The piston drives a gripper's wedge up and down on air at up to 8 bar. Heights are from the cylinder floor, with the piston down.

- Cylinder: 63 mm blind bore; a lead-in widens it above 30.7. Air for the upstroke enters through the wall at height 4, from a 2 mm duct.
- Upper stop: a flat boss, 45 mm across, at height 30. Stroke 13.5 mm, with metal stops at both ends.
- Rod: 15.94 mm across, its end at height 12, with an M8 thread 12 mm deep. It is held by a flanged M8x16 screw, head 17.8 mm across and 4.4 high, on a 1 mm sealing washer.
- Seal: X-ring 56.74 x 3.53, always on the parallel bore.
- Switches outside, at radius 47.5, must sense a split magnet ring, 62 x 50 x 4 mm.
- The same piston serves a version with a spring, which needs a seat in its top, 35 mm inside, 49 mm outside and 4.5 mm deep. This version has no spring.
- 500 a year.

Two stops 30 mm apart and a 13.5 mm stroke make the piston 16.5 mm high, and everything else is stacked inside that. From below: a 34 mm pad, 2.5 mm high, which lets air in under the face around it; a 60 mm skirt, which stands clear of the air duct; the magnet's groove at 7.1; and the seal's groove at 12.8. At the top of the stroke the seal's groove ends at 28.4, still below the lead-in.

The skirt is also small enough for the split magnet to be sprung over it. The seal's groove is 56.9 mm across and squeezes the ring by 14%.

A 4.5 mm seat centres the rod, and a 6 mm pocket sinks the screw and its washer. That leaves 6 mm of metal to clamp and 9 mm of screw in the rod. Rim, grooves and rod seat are turned in one chucking, so they run true, in 6061-T6 that is then anodised. The top also has an annular recess, 4.5 mm deep, which seats the spring of the other version and stays empty here.

The model, in FreeCAD:

```python
"""Piston."""

import FreeCAD as App
import Part
from FreeCAD import Vector

PISTON_STROKE = 13.5
LEAD = 0.3  # chamfer on the mouths of seats and threads
EDGE = 0.3
LOWER_H = 36
BORE_D, FLOOR_T = 63, 6
ROD_BORE = 16  # H7 before anodising
PISTON_D, PISTON_H = BORE_D - 0.3, LOWER_H - FLOOR_T - PISTON_STROKE
PAD_D, PAD_H = 34, 2.5  # lets the air under the piston
SKIRT_D = 60  # the land below the magnet stands clear of the opening duct
ROD_SEAT_DEPTH = 4.5
BOLT_HOLE_D = 8.4
BOLT_HEAD_D = 19
BOLT_HEAD_DEPTH = 6
PISTON_GROOVE_D, PISTON_GROOVE_W, PISTON_GROOVE_Z = 56.9, 4.2, 12.8  # squeezes the piston seal by 14%
MAGNET_BORE = 50
MAGNET_T = 4
MAGNET_Z = 7.1
MAGNET_PLAY = 0.2
MAGNET_GROOVE_D, MAGNET_GROOVE_W = MAGNET_BORE - MAGNET_PLAY, MAGNET_T + MAGNET_PLAY
SPRING_SEAT_D, HUB_D, SPRING_SEAT_DEPTH = 49, 35, 4.5  # empty in the version without a spring
UP = Vector(0, 0, 1)
DOWN = Vector(0, 0, -1)


def hole(d, depth, z, direction, lead=0):
    """A hole from height z along direction, with a chamfer at its mouth."""
    mouth = Vector(0, 0, z)
    tool = Part.makeCylinder(d / 2, depth, mouth, direction)
    if lead:
        tool = tool.fuse(Part.makeCone(d / 2 + lead, d / 2, lead, mouth, direction))
    return tool


def ring(inner_d, outer_d, z, height):
    """A ring standing on height z."""
    base = Vector(0, 0, z)
    return Part.makeCylinder(outer_d / 2, height, base).cut(Part.makeCylinder(inner_d / 2, height, base))


piston = Part.makeCylinder(PISTON_D / 2, PISTON_H - MAGNET_Z, Vector(0, 0, MAGNET_Z))
skirt = Part.makeCylinder(SKIRT_D / 2, MAGNET_Z - PAD_H, Vector(0, 0, PAD_H))
piston = piston.fuse(skirt).removeSplitter()
rims = [e for e in piston.Edges
        if min(abs(e.CenterOfMass.z - PAD_H), abs(e.CenterOfMass.z - PISTON_H)) < 1e-4]
piston = piston.makeChamfer(EDGE, rims)
piston = piston.fuse(Part.makeCylinder(PAD_D / 2, PAD_H)).removeSplitter()

# Grooves for the seal and the magnet, and the spring seat
piston = piston.cut(ring(PISTON_GROOVE_D, 2 * PISTON_D, PISTON_GROOVE_Z - PISTON_GROOVE_W / 2, PISTON_GROOVE_W))
piston = piston.cut(ring(MAGNET_GROOVE_D, 2 * PISTON_D, MAGNET_Z - MAGNET_GROOVE_W / 2, MAGNET_GROOVE_W))
piston = piston.cut(ring(HUB_D, SPRING_SEAT_D, PISTON_H - SPRING_SEAT_DEPTH, SPRING_SEAT_DEPTH))

piston = piston.cut(hole(ROD_BORE, ROD_SEAT_DEPTH, PISTON_H, DOWN, LEAD))
piston = piston.cut(hole(BOLT_HOLE_D, PISTON_H, PISTON_H, DOWN))
piston = piston.cut(hole(BOLT_HEAD_D, BOLT_HEAD_DEPTH, 0, UP, LEAD))

result = piston.removeSplitter()
Part.show(result)
```
